In a probe positioner a bell crank pushes the sideways slide through this plate, which also carries the vertical slide at its front. Datum: slide centre on the table's top face, x right, y to the rear.

- Table below: 35 mm wide, M2 threads at (-12.5, -11.5), (12.5, -11.5) and (12.5, 13.5).
- Vertical slide's bracket: meets the plate's front edge at y = -28, M2 threads at (±6.5, -25).
- Crank: enters from the rear and fills the heights from 1.5 to 8.5 mm. Its 10 mm roller pushes to the right, with its axis at x = 1 and anywhere from y = -6 to 8.
- The roller runs on a hardened strip 3.5 x 6 x 19 mm, glued in. The strip must be set parallel to the lower slide within the screws' play.
- A nut and stud on the crank swing in at the left rear, as far forward as y = 11, between x = -16 and -6. Behind them come the crank's ear, as far forward as y = 13, and a capsule 20 mm across, as far as y = 16. Both reach out past the plate's left side, and the capsule hangs 4.5 mm lower than the plate.
- Lid: four M2.5 threads in the top, at (±13.5, 4.5) and (±13.5, -23).
- Push up to about 11 N. 200 a year.

The crank works inside the plate's own thickness, which keeps the stack low. I mill the plate 9 mm thick from C45 and sink a pocket that leaves a 1 mm floor, 0.5 mm under the crank. The pocket is open to the rear, where the crank comes in.

Its right wall stands at x = 9.5. The strip glued there puts its face at x = 6, exactly the roller's edge. Behind the strip 8 mm of solid steel takes the push and holds two of the table screws. A 9.5 mm round end lets the wall run straight past the strip.

At the left rear the outline is cut back to y = 12.5, so the crank's ear passes 0.5 mm behind it and the capsule stays clear too. The pocket is widened there to y = 8.5, so the swinging nut passes over the floor.

The M2 screws have 2.4 mm holes. That play lets the fitter square the strip with an indicator before tightening. Four tapped 2.5 mm holes in the top complete the plate.

CAD program (OpenSCAD, mm):

```openscad
// Top plate.

$fn = 96;
eps = 0.01;

WIDTH = 35;
HALF = WIDTH / 2;
POST_X = 14;
TOP_SINK = 3.3;
TOP_T = 9;
TOP_FRONT = -28;
TOP_FLOOR = 1;
TABLE_SCREWS = [[-12.5, -11.5], [12.5, -11.5], [12.5, 13.5]];
GUIDE_SCREWS = [[-6.5, -25], [6.5, -25]];
LID_HOLES = [[-13.5, 4.5], [-13.5, -23], [13.5, -23], [13.5, 4.5]];
STRIP_W = 3.5;
CRANK_ROLLER = [-13, -34];
ROLLER_D = 10;

wall = POST_X + CRANK_ROLLER[0] + ROLLER_D / 2 + STRIP_W;

// Rounds a lower left corner.
function rounded(corner, r) =
    [for (i = [0:24]) let (a = 180 + i * 90 / 24)
        corner + [r, r] + r * [cos(a), sin(a)]];

// Holes of a given depth, down from the top face.
module holes(points, d, depth) {
    for (p = points)
        translate([p[0], p[1], TOP_T - depth])
            cylinder(d = d, h = depth + eps);
}

module outline() {
    offset(r = -4.5) offset(delta = 4.5)
        polygon([[-HALF, TOP_FRONT], [HALF, TOP_FRONT], [HALF, HALF],
                 [-4, HALF], [-8.5, 12.5], [-HALF, 12.5]]);
}

module pocket() {
    polygon(concat(
        [[wall, HALF + eps], [-16.5, HALF + eps]],
        rounded([-16.5, 8.5], 2.5),
        [[-7.5, 8.5]],
        rounded([-7.5, -12], 3),
        [[wall, -12]]
    ));
}

difference() {
    linear_extrude(TOP_T) outline();

    translate([0, 0, TOP_FLOOR])
        linear_extrude(TOP_T - TOP_FLOOR + eps) {
            pocket();
            translate([wall - 4.75, -12]) circle(d = 9.5);
        }

    holes(concat(TABLE_SCREWS, GUIDE_SCREWS), 2.4, TOP_T + eps);
    holes(concat(TABLE_SCREWS, GUIDE_SCREWS), 4.2, TOP_SINK);
    holes(LID_HOLES, 2.5, 5);
}
```
